Two of these, front and rear, receive the ends of a lift-off arm on a bath bench; we need 60,000 a year.

Datum: the middle of the socket, on the arm's axis. The arm end is a 25 mm tube that enters from above and reaches 37 mm below the datum, end plug included. Its 8 mm spring button locks at the datum height, pointing square to the line toward the bench.

The only thing to hold on to is a 30 mm sleeve of 6061 aluminium, still in T4, 74 mm long and centred at the same height. Its axis passes 30 mm inboard of the arm's and is tilted 5° to it, fore and aft. The arms of both sockets must stay parallel.

The whole 670 N on the arm may land on one socket, 41 mm outboard of the datum. Everything gets wet and soapy.

The axes are 30 mm apart and the sleeve's radius is 15 mm, so a 30 mm tube just touches it and can be welded there. At 5° the ends drift 37 × sin 5° = 3.2 mm sideways, which opens a gap of only 0.17 mm for the weld to fill.

The tube is 6061, 30 x 2.3 mm. Its 25.4 mm bore gives the arm 0.4 mm of play. It is welded in T4, and the finished weldment is aged to T6, so the seam regains strength that welding a T6 tube would lose. Anodising follows.

At 74 mm it matches the sleeve, and the arm tube sits 70 mm deep. The load's moment, 670 × 41 = 27 Nm, becomes side forces of about 390 N over that depth.

One 8.5 mm hole at mid-length takes the button, a quarter turn from the seam. It bears 670 / (8 × 2.3) = 36 MPa. Sawing and one drilling make the part.

The model, in FreeCAD:

```python
"""Arm socket."""

import FreeCAD as App
import Part
from FreeCAD import Vector

SOCKET_D = 30
SOCKET_WALL = 2.3
SOCKET_LENGTH = 74
HOLE_D = 8.5

# A hole in the wall that faces +Y
hole = Part.makeCylinder(HOLE_D / 2, SOCKET_D, Vector(0, 0, 0), Vector(0, 1, 0))

base = Vector(0, 0, -SOCKET_LENGTH / 2)
outer = Part.makeCylinder(SOCKET_D / 2, SOCKET_LENGTH, base)
bore = Part.makeCylinder(SOCKET_D / 2 - SOCKET_WALL, SOCKET_LENGTH, base)

result = outer.cut(bore).cut(hole)
Part.show(result)
```
